A plastic gear case is held to a steel platform at three points by M5 screws, each tightened to 2 kN, and the plastic must not carry that force, because it creeps at 150 °C. Heights are from the platform, which has a 6.4 mm hole at each point: the case's 2 mm floor must lie with its underside at 2 mm, so that air can pass, and has a 7.2 mm hole; the case itself has a 7.0 mm hole from there up to 11.5 mm, where the screw's washer sits. The same part should keep floor and case in line, in road spray, and 9,000 are needed a year.

A steel tube between washer and platform takes the screw's force past the plastic. It is 11.5 mm long, flush with the case's top.

Its lower end is a collar 10 mm across and 2 mm thick, which carries the floor at the right height. The collar spans the 6.4 mm hole with 46 mm² of seat, a pressure of 43 MPa.

The tube is 7.08 mm across. It slips through the floor's 7.2 mm hole, and its knurl presses into the 7.0 mm hole of the case, so it pins the two together. A 0.6 mm taper at the tip starts the fit. The bore is 5.3 mm for the M5 screw. The tapered end face is the smallest section, 13.2 mm², and 2,000 / 13.2 = 152 MPa is within what cold-drawn 303 stainless stands at 150 °C.

With 9,000 a year and no welding, free-cutting 303 is right: turned and knurled from bar in one set-up.

The model, in OpenSCAD:

```openscad
// Spacer. Pins the plate to the housing, lifts both off the platform, and keeps the screw's load off the plastic.

$fn = 96;

wall = 2;
spacer_t = 2;
spacer_d = 10;
spacer_bore = 5.3;
mount_seat = 7;
spacer_tube_d = 7.08;
base_h = 7.5;
spacer_l = spacer_t + wall + base_h;
spacer = [
    [spacer_d, 0],
    [spacer_d, spacer_t],
    [spacer_tube_d, spacer_t],
    [spacer_tube_d, spacer_l - 0.6],
    [mount_seat - 0.3, spacer_l]
];
profile = concat([[spacer_bore, 0]], spacer, [[spacer_bore, spacer_l]]);

rotate_extrude()
    polygon([for (p = profile) [p[0] / 2, p[1]]]);
```
